- One wall of the lower half of a split V-belt guard, on the side of the motor and gearbox.
- Datum: the motor's axis. The gearbox's input axis lies 189 mm right and 53 mm down.
- Pulleys with belts: 79 and 116 mm diameter. Their hubs, 48 and 38 mm, pass through this wall.
- The motor slides 12 mm left and right to tension the belts.
- Between the large pulley's face and the gearbox there are 6 mm.
- The upper half meets this one along a seam: level with the motor's axis as far as 125 mm right, then straight to (161, -53), then level.
- A screw tab, 24 mm wide, is welded on just under the seam, centred 111 mm right.
- A folded rim, 1.5 mm thick, joins the outer edge.
- It must come off with the pulleys in place. 300 a year.

With 6 mm between pulley and gearbox, this wall has to be thin: 1.5 mm S235 sheet, laser-cut and left flat.

Because the seam runs through both axes, the hub openings are half-notches, open at the top, and the shell drops away without pulling a pulley. The gearbox notch has a 44 mm diameter, 3 mm clear of its hub. The motor's is 54 mm and stretched by 24 mm, so it keeps the same 3 mm as the motor slides.

The outer edge is made of straight sides that touch circles of 56 and 65 mm radius round the axes. Straight sides let the rim be a strip with four folds instead of a rolled curve. Inside the rim, the motor's belts keep 3 mm even with the motor slid fully over. The corners are rounded to 3 mm to match the rim's bends, and the plate is welded to it and powder-coated.

The model, in build123d:

```python
"""Lower belt hub plate, seen from the pulleys' side: X runs right, Y up.
The origin is not the brief's datum: the motor's axis lies at (-135, 338)."""

import math
from build123d import *

def polar(start, length, angle, aside=0.0):
    """The point that lies length along the angle from start, and aside to the left of that line."""
    c, s = math.cos(math.radians(angle)), math.sin(math.radians(angle))
    return (start[0] + length * c - aside * s, start[1] + length * s + aside * c)


def heading(a, b):
    return math.degrees(math.atan2(b[1] - a[1], b[0] - a[0]))


COVER_T = 1.5
FRAME_Z = 215
ANGLE_T = 3
BEARER = (40, 20)
BED = FRAME_Z + ANGLE_T + BEARER[1]
MOTOR_X = -135
MOTOR_H = 100
MOTOR_D = 28
MOTOR_Z = BED + MOTOR_H
OUTPUT = (140, 355)
REDUCER_X = 54
WORM_CENTRES = 70
WORM_D = 18
WORM_Z = OUTPUT[1] - WORM_CENTRES
BELT_CASE = dict(wheels=(((MOTOR_X, MOTOR_Z), 56), ((REDUCER_X, WORM_Z), 65)), seam=[(-10, MOTOR_Z), (26, WORM_Z)], width=33)
CASE_TAB = 24
BELT_CASE_FEET = (0, 90)
MOTOR_SHIFT = 24


def holes(d, spots):
    with Locations(*spots):
        Circle(d / 2, mode=Mode.SUBTRACT)


def outline(points):
    """A face through the corners; a third number rounds its corner."""
    flat = [p[:2] for p in points]
    clockwise = sum(a[0] * b[1] - b[0] * a[1] for a, b in zip(flat, flat[1:] + flat[:1])) < 0
    with BuildSketch(mode=Mode.PRIVATE) as face:
        Polygon(*(flat[::-1] if clockwise else flat), align=None)
        for p in points:
            if len(p) > 2:
                fillet(face.vertices().sort_by_distance((p[0], p[1], 0))[0], p[2])
    return face.sketch


def case_corners(case, half):
    """Anticlockwise round a shell: its sides touch a circle about each wheel."""
    (c1, r1), (c2, r2) = case["wheels"]
    normal = (heading(c1, c2) + half * math.degrees(math.acos((r1 - r2) / math.dist(c1, c2)))) % 360
    first, last = case["wheels"][::-half]
    start, corners = 90 - 90 * half, []
    for (centre, r), a, b in ((first, start, normal), (last, normal, start + 180)):
        count = math.ceil((b - a) / 55)
        step = (b - a) / count
        corners += [polar(centre, r / math.cos(math.radians(step / 2)), a + (k + 0.5) * step) for k in range(count)]
    return [polar(*first, start), *corners, polar(*last, start + 180)]


def case_face(case, half):
    start, *corners, end = case_corners(case, half)
    return outline([start, *[(*p, 2 * COVER_T) for p in corners], end, *case["seam"][::half]])


half = -1
motor_hole = MOTOR_D + 26
worm_hole = WORM_D + 26
foot = False

with BuildPart() as plate:
    with BuildSketch():
        add(case_face(BELT_CASE, half))
        with Locations((MOTOR_X, MOTOR_Z)):
            SlotCenterToCenter(MOTOR_SHIFT, motor_hole, mode=Mode.SUBTRACT)
        if worm_hole:
            holes(worm_hole, [(REDUCER_X, WORM_Z)])
        if foot:
            left, right = BELT_CASE_FEET[0] - CASE_TAB, BELT_CASE_FEET[1] + CASE_TAB
            add(outline([(left, FRAME_Z, 3), (right, FRAME_Z, 3), (right, WORM_Z - 10), (left, WORM_Z - 10)]))
    extrude(amount=COVER_T)

result = plate.part
```
